A soft actuator lies along the back of the little finger and is held down at the first finger bone by a tape loop, 16 mm wide and 1 mm thick. As the finger closes, the actuator must slide 21 mm along it. We need the piece between loop and actuator that allows this. A button hangs from the actuator: measured down from the underside, a foot 7 mm long and 12 wide fills the first 1 mm, then a 2.6 mm round neck runs to 2.9 mm, then comes a head 1.2 mm thick. The head is 5.6 × 2.6 mm, with its long side across the finger in use. The finger is 16.5 mm wide. The button pulls away with up to 10 N. The piece must go on and off without tools and keep the sliding parts off the skin. Yearly need: 20.

This is a small slotted shoe, 27 × 14 × 3.6 mm, narrower than the finger. At 20 a year it is printed, in PETG.

Its top sits 1.5 mm below the actuator, 0.5 mm clear of the button's foot. A 3 mm slot with 21 mm between its end centres gives the neck its travel with 0.2 mm a side. Turned lengthwise, the 2.6 mm head drops through the slot; a quarter turn puts its 5.6 mm side under the lips, which overlap it by 1.3 mm on each side. The lips are 1.2 mm thick and share the 10 N.

Below them is a room 6 mm wide and 1.6 high for the head, closed by a 0.8 mm floor, so nothing slides on tape or skin. It prints top face down: the lips lie on the bed and the floor bridges only 6 mm. Four 1.6 mm holes beside the room take the loop's stitches, and shallow grooves sink the thread.

The part in build123d (millimetres):

```python
"""Little saddle. Its top lies at z = 0, which is 1.5 mm below the actuator's underside; x runs along the finger."""

from typing import NamedTuple
from build123d import *

LEAD_IN = 0.4
SADDLE_W = 14
SADDLE_END = 1.5
SADDLE_LIP, SADDLE_ROOM, SADDLE_FLOOR = 1.2, 1.6, 0.8  # from its top down
SADDLE_H = SADDLE_LIP + SADDLE_ROOM + SADDLE_FLOOR
BUTTON_D = 2.6
BUTTON_HEAD_W = 5.6
SLIDE_PLAY = 0.2  # a side
STITCH_D, STITCH_SINK = 1.6, 0.4  # holes for needle and thread, and the groove that the thread lies in
SADDLE_STITCH = (7, 10)


class Size(NamedTuple):
    """The wearer's digit"""
    width: float  # inside the loop
    height: float  # at its lap; beside that it is one tape deeper
    slip: float  # of the saddle along the actuator, from the straight finger to the fist
    cap_bore: float
    cap_d: float  # like the bore, of a cap on the fingertip; the saddle doesn't use them


SIZES = {"Finger": Size(19, 16.5, 25, 15.5, 18), "Little": Size(16.5, 15, 21, 13.5, 18), "Thumb": Size(22, 18.5, 13, 19, 21.5)}
size = "Little"

slip, slot, room = SIZES[size].slip, BUTTON_D + 2 * SLIDE_PLAY, BUTTON_HEAD_W + 2 * SLIDE_PLAY
with BuildPart() as shoe:
    with BuildSketch():
        RectangleRounded(slip + slot + 2 * SADDLE_END, SADDLE_W, SADDLE_W / 3)
    extrude(amount=-SADDLE_H)
    chamfer(shoe.faces().filter_by(Axis.Z).edges(), LEAD_IN)
    # the slot for the button's neck, and the room for its head
    with BuildSketch():
        SlotCenterToCenter(slip, slot)
    extrude(amount=-SADDLE_LIP, mode=Mode.SUBTRACT)
    with BuildSketch(Plane.XY.offset(-SADDLE_LIP)):
        RectangleRounded(slip + slot, room, BUTTON_D / 2)
    extrude(amount=-SADDLE_ROOM, mode=Mode.SUBTRACT)
    # the loop's stitches
    with GridLocations(*SADDLE_STITCH, 2, 2):
        Hole(STITCH_D / 2)
    with BuildSketch():
        with GridLocations(0, SADDLE_STITCH[1], 1, 2):
            Rectangle(SADDLE_STITCH[0], STITCH_D / 2)
    extrude(amount=-STITCH_SINK, mode=Mode.SUBTRACT)

result = shoe.part
```
